The top plate of a vehicle chassis has a service opening over battery and cables. It needs a removable lid against dust and dropped parts.

From the opening's centre:

- The opening is 556 (x) × 344 (y).
- M5 threads are in the plate at x = −248, −68, 102 and 252, y = ±178.5.
- Round caps of 68 diameter, 5 high, stand on the plate at x = 8, y = ±220.
- A cabinet wall stands at x = −293.
- A lifting deck comes down to 37 above the plate. At least 25 must stay free for fingers, screw heads included.
- The lid carries no load beyond its own weight.
- Output is 150 a year.

Nothing loads this lid, so it is a flat blank of 1.5 mm DC01, laser cut and powder coated. Folded edges would stiffen it, but eight screws, at most 180 mm apart along each side, already hold it flat.

The caps decide its width. Their inner edges lie at y = ±186, so the lid stops at ±185 and overlaps the opening by 13 mm. That is enough for a 9.5 mm screw head. At the ends 10 mm of overlap is enough, and the front edge stays 5 mm off the cabinet wall.

Sheet and button heads together rise a little over 4 mm, so nearly 33 mm stays free under the deck. The corners have an 8 mm radius.

CAD program (CadQuery, mm):

```python
"""Hatch cover. The opening's centre is at x = 98, y = 0, and the plate's top at z = 195."""

import cadquery as cq

BOTH = (1, -1)
CLEAR = {3: 3.4, 4: 4.5, 5: 5.5, 6: 6.6, 8: 9}  # ISO 273 clearance holes
SKIN = 1.5
TOP_Z = 195
HATCH_FRONT, HATCH_REAR, HATCH_Y, HATCH_LAP = -180, 376, 172, 13

HATCH_SCREWS = [(x, s * (HATCH_Y + HATCH_LAP / 2)) for x in (-150, 30, 200, 350) for s in BOTH]

cover = (
    cq.Workplane("XY", origin=(0, 0, TOP_Z))
    .center((HATCH_FRONT + HATCH_REAR) / 2, 0)
    .rect(HATCH_REAR - HATCH_FRONT + 20, 2 * (HATCH_Y + HATCH_LAP))
    .extrude(SKIN)
    .edges("|Z")
    .fillet(8)
    .faces(">Z")
    .workplane(origin=(0, 0, TOP_Z + SKIN))
    .pushPoints(HATCH_SCREWS)
    .hole(CLEAR[5], 2)
)

result = cover
```
